Students should see the circuit board and read the screen on a robot's deck without touching the electronics. Heights are above the ground, x runs forward from the rear axle.

- Two rails carry the cover. Their outer faces are 360 mm apart, with slots for M6 nuts at height 482.5.
- A rangefinder 180 mm wide stands from x -146 to -6. Its beam passes at 691 and must stay free.
- The screen, 204 mm wide, slopes down forwards. Its highest edge is at x 45, height 642.
- A keyboard begins at x 319, where its top is at height 519, and must stay open to the hands.
- Indoor use, with 20 degrees of temperature change.
- One a year, removable with a hand tool.

Clear, stiff and formable without a mould: that points to cast acrylic, 2 mm thick, cut flat by laser, annealed, and bent hot over a form.

The top slopes down by 10 degrees from 656 mm at x 2. It clears the screen's high edge by nearly 5 mm and stays 35 mm under the beam. It ends at x 340, over the keyboard's rear edge, and the front is open.

Each side rolls down with a radius of 90 mm to a wall outside the rail. The flat between the rolls is 184 mm wide, so the sides can run back past the 180 mm rangefinder.

Alone, the cover does not keep hands off the electronics: one fits through the 75 mm between the front edge and the keyboard, and through the 90 mm on each side of the rangefinder. I therefore ask the deck's designer for three upright plates of 2 mm clear acrylic, notched round the rails and screwed down at height 465 by a foot bent along the lower edge:

- One behind the keyboard, at x 300, is 344 mm wide and reaches up to 593, as the cover's underside is at 601 there. It has an 8 mm slot from below for each of the two cables that cross it, the keyboard's and the stop button's.
- One on each side of the rangefinder, at x -4, is 80 mm wide, from 92 to 172 mm off the middle, and reaches up to 647, as the underside of the cover's rear edge is at 654. Its foot runs back onto the plate that carries the rangefinder, as the deck itself only begins at x 0.

Their upper outer corners have a radius of 80 mm, inside the rolls' 88. This leaves about 8 mm between plates and cover, too little for a hand, and the cover still lifts off over them.

Acrylic grows more than aluminium: over the 371 mm between the end screws, 20 degrees makes 0.35 mm. The six holes are therefore 8 mm for M6 screws, so that the sheet can slide instead of cracking.

The part in CadQuery (millimetres):

```python
"""Deck cover, in its own frame: the origin is the middle of the top's rear edge, at x 2 and height 656 on the robot, and x runs forward down the 10 degree slope."""

import math
import cadquery as cq

FLOOR = 3.04
CLEAR = 2  # acrylic
PROFILE = 35
HALF = 180
CLEARANCE = 140
POST = 287
MID = PROFILE / 2
Z_FLOOR = CLEARANCE + FLOOR
Z_SILL = Z_FLOOR + PROFILE
Z_DECK = Z_SILL + POST
Z_TOP_SLOT = Z_DECK + MID
DECK_COVER_AT, DECK_COVER_TILT, DECK_COVER_R = (2, 656), 10, 90
DECK_COVER_TOP, DECK_COVER_FOOT, DECK_COVER_SCREWS = (0, 343), (-70, 343), (-59, 268, 312)
Z_COVER_EDGE, COVER_HOLE = 470, 8


def polar(radius, angle):
    return radius * math.cos(math.radians(angle)), radius * math.sin(math.radians(angle))


def on_deck_cover(x, z):
    """A point of the robot's side view in the deck cover's own frame."""
    x, z = x - DECK_COVER_AT[0], z - DECK_COVER_AT[1]
    c, s = polar(1, DECK_COVER_TILT)
    return x * c - z * s, x * s + z * c


def roll_end(radius, at_top, at_foot, beyond):
    """What is trimmed off the end of a cover's left roll, square to the sheet all along."""
    sections = []
    for k in range(-1, 8):
        dy, dz = polar(1, 90 - 15 * k)
        x = at_top + (at_foot - at_top) * k / 6
        inner, outer = radius - 3 * CLEAR, radius + 2 * CLEAR
        corners = [(x, inner), (beyond, inner), (beyond, outer), (x, outer)]
        sections.append(
            cq.Wire.makePolygon(
                [cq.Vector(px, HALF + CLEAR - radius + r * dy, -radius + r * dz) for px, r in corners],
                close=True,
            )
        )
    return cq.Workplane(obj=cq.Solid.makeLoft(sections))


def cover_side(radius, top, foot, edge, screws):
    """A cover's left side: a quarter roll from the top at z = 0, and the wall that is screwed to the rail."""
    flat = HALF + CLEAR - radius
    length = max(top[1], foot[1]) - foot[0]
    roll = (
        cq.Workplane("XZ", origin=(0, flat, 0))
        .moveTo(foot[0], -CLEAR)
        .rect(length, CLEAR, centered=False)
        .revolve(90, (0, -radius), (-1, -radius))
    )
    for at_top, at_foot, beyond in zip(top, foot, (foot[0] - 40, top[1] + 40)):
        if at_top != at_foot:
            roll = roll.cut(roll_end(radius, at_top, at_foot, beyond))

    outside = (0, HALF + CLEAR, 0)
    holes = cq.Workplane("XZ", origin=outside).pushPoints(screws).circle(COVER_HOLE / 2).extrude(CLEAR)
    wall = (
        cq.Workplane("XZ", origin=outside)
        .polyline([(foot[0], -radius), *edge, (foot[1], -radius)])
        .close()
        .extrude(CLEAR)
        .edges("|Y")
        .edges("not >Z")
        .fillet(4)
        .cut(holes)
    )
    return roll.union(wall)


c, s = polar(1, DECK_COVER_TILT)
ends = [DECK_COVER_AT[0] + x * c - DECK_COVER_R * s for x in DECK_COVER_FOOT]
side = cover_side(
    DECK_COVER_R,
    DECK_COVER_TOP,
    DECK_COVER_FOOT,
    [on_deck_cover(x, Z_COVER_EDGE) for x in ends],
    [on_deck_cover(x, Z_TOP_SLOT) for x in DECK_COVER_SCREWS],
)
flat = HALF + CLEAR - DECK_COVER_R
cover = (
    cq.Workplane("XY")
    .box(DECK_COVER_TOP[1] - DECK_COVER_TOP[0], 2 * flat, CLEAR, centered=(False, True, False))
    .translate((DECK_COVER_TOP[0], 0, -CLEAR))
    .union(side)
    .union(side.mirror("XZ"))
)

result = cover
```
